A vacuum interrupter's copper stem slides through its upper end cap, sealed by a bellows that must never be twisted. Design the guide that keeps the stem central and stops it turning.

Datum: the cap's outer face, on the stem's axis.
- Cap: 1.5 mm sheet with a 36 mm hole. It closes a vacuum, so nothing may be drilled or welded on it.
- Below the hole: air inside the bellows, 38 mm across, 35 mm deep.
- Stem: 25 mm, with two flats 22 mm apart, which run from its free end to 31 mm below the datum while the contacts are open. It moves 11 mm down from there, and 3 mm further as the contacts wear. It carries 630 A, which warms it.
- A clamp on the stem comes down to 11 mm above the cap, or 8 mm with worn contacts.
- A fixed flat wall, 74 mm wide, stands 48 mm from the axis, at right angles to the stem's flats.
- 10,000 operations without grease, at -25 to +40 °C outside the tank.

The guide is pushed on over the stem's free end. 6,000 a year.

Copper has to slide here dry, and the cap allows no screws. Acetal runs well without grease and is springy enough for snap hooks, and injection moulding makes guide and hooks in one shot. But it lasts for years only up to about 90 °C, so the stem's temperature beside the guide must be measured at 630 A and +40 °C outside before the mould is ordered; a hotter stem needs another plastic.

The bore is 28 mm long and has the stem's two flats, with 0.1 mm of play on each side at its narrow end. A tongue 70 mm wide ends 0.2 mm from the fixed wall and passes twist to it, but only once the play is used up: 1.0° at the flats and 0.35° at the wall. The bellows takes those 1.3° first, so the stem must be held by its flats with a 22 mm spanner whenever a thread on it is tightened.

Two pads fill the cap's 36 mm hole and centre the guide. Two hooks, 7 mm wide and 1.4 mm thick, spring out by 0.6 mm under the cap. They rise from low on the sleeve, so about 12.4 mm can bend: 1.5 x 1.4 x 0.6 / 12.4² is 0.8 % strain.

Only the 3 mm flange stands above the cap, which leaves 5 mm to the clamp even with worn contacts. Windows over the hooks let pins of the mould form the barbs.

CAD program (build123d, mm):

```python
"""Stem guide. Two pads centre it in the end cap's hole, and two hooks that rise from its sleeve spring out under the cap. Its tongue lies along the fixed wall, against turning."""

from math import cos, radians, sin, tan
from build123d import *

ORIGIN = (0, 0)
CUT = Mode.SUBTRACT


def polar(centre, radius, angle):
    return centre[0] + radius * cos(radians(angle)), centre[1] + radius * sin(radians(angle))


END_PLAY = 0.2
ROOT_R = 0.5  # inside corners of quenched and moulded pieces
FRAME_W = 108
FRAME_T = 6
BOTTLE_LID_T = 1.5
STEM_D = 25
STEM_FLAT = 11
STEM_GUIDE_D = 36
STEM_GUIDE_T, STEM_GUIDE_L, STEM_SLEEVE_R = 3, 25, STEM_D / 2 + 2.4
HOOK_W, HOOK_T, HOOK_ROOT, HOOK_TIP, HOOK_BARB = 7, 1.4, -14, -BOTTLE_LID_T - 0.1, 0.6  # 1% of strain on the way in
GUIDE_TONGUE_W, GUIDE_TONGUE = 70, FRAME_W / 2 - FRAME_T - END_PLAY


def outline(*points):
    """A point's third number rounds that corner."""
    with BuildSketch() as sketch:
        Polygon(*(point[:2] for point in points), align=None)
        for x, y, radius in (point for point in points if len(point) == 3):
            fillet(sketch.vertices().sort_by_distance((x, y, 0))[0], radius)
    return sketch.sketch


def half_section(*points):
    """(radius, height) points, to be revolved about Z."""
    return Plane.XZ * outline(*points)


def flatted(diameter, flat, *angles):
    """A circle with a flat at this distance from its centre, toward each angle."""
    with BuildSketch() as sketch:
        Circle(diameter / 2)
        for angle in angles:
            with Locations(polar(ORIGIN, flat + diameter / 2, angle)):
                Rectangle(diameter, diameter, rotation=angle, mode=CUT)
    return sketch.sketch


def hook_pair(section, width):
    """Two opposite slices of a ring, which narrow downward by the mould's draft."""
    with BuildPart() as slices:
        half, draft = width / 2, STEM_GUIDE_L * tan(radians(1))
        revolve(section, Axis.Z)
        wedge = outline((draft - half, -STEM_GUIDE_L), (half - draft, -STEM_GUIDE_L), (half + draft, STEM_GUIDE_L), (-half - draft, STEM_GUIDE_L))
        extrude(Plane.XZ * wedge, STEM_GUIDE_D, both=True, mode=Mode.INTERSECT)
    return slices.part


def hook_windows():
    """The openings over the stem guide's hooks, and the slits behind them."""
    crest, back = STEM_GUIDE_D / 2 + HOOK_BARB, STEM_SLEEVE_R - 0.3
    return hook_pair(half_section((back - 0.2, STEM_GUIDE_T + 1), (back, HOOK_ROOT, 0.4), (back + 1, HOOK_ROOT, 0.4), (crest - HOOK_T, HOOK_TIP),
                                  (crest + 0.3, HOOK_TIP), (crest + 0.5, STEM_GUIDE_T + 1)), HOOK_W + 1)


def stem_guide_bore():
    with BuildPart() as bore:
        extrude(Pos(0, 0, STEM_GUIDE_T) * flatted(STEM_D + 0.2, STEM_FLAT + 0.1, 90, -90), -STEM_GUIDE_L - STEM_GUIDE_T, taper=-0.6)
    return bore.part


with BuildPart() as guide:
    hole, sleeve, flange = STEM_GUIDE_D / 2, STEM_SLEEVE_R, 25
    relief = (hole, 0), (hole, 0.7, ROOT_R), (hole + 1.5, 0.7, ROOT_R), (hole + 2, 0)
    revolve(half_section((0, -STEM_GUIDE_L), (sleeve - 0.3, -STEM_GUIDE_L), (sleeve, 0, ROOT_R), *relief, (flange, 0), (flange, STEM_GUIDE_T), (0, STEM_GUIDE_T)), Axis.Z)
    with BuildSketch():
        half = GUIDE_TONGUE_W / 2
        add(outline((0, -flange), (GUIDE_TONGUE, -half, 2), (GUIDE_TONGUE, half, 2), (0, flange)))
        Circle(flange - 1, mode=CUT)
    extrude(amount=STEM_GUIDE_T)
    add(stem_guide_bore(), mode=CUT)
    root = (hole - 0.3, 1), (hole - 2.3, 1), (hole - 2.3, 0), (hole - 1.7, 0, ROOT_R)
    pad = half_section(*root, (hole - 1.5, -3), (hole - 0.5, -3), (hole, HOOK_TIP), (hole, 0))
    crest, foot = hole + HOOK_BARB, HOOK_ROOT - 6
    hook = half_section((sleeve - 1, foot), (sleeve + 0.7 + HOOK_T, HOOK_ROOT), (crest, HOOK_TIP - 1), (crest, HOOK_TIP), (sleeve - 1, HOOK_TIP))
    for angle in (0, 180):
        revolve(Rot(0, 0, angle - 50) * pad, Axis.Z, 100)
    add(hook_pair(hook, HOOK_W))
    add(hook_windows(), mode=CUT)

result = guide.part
```
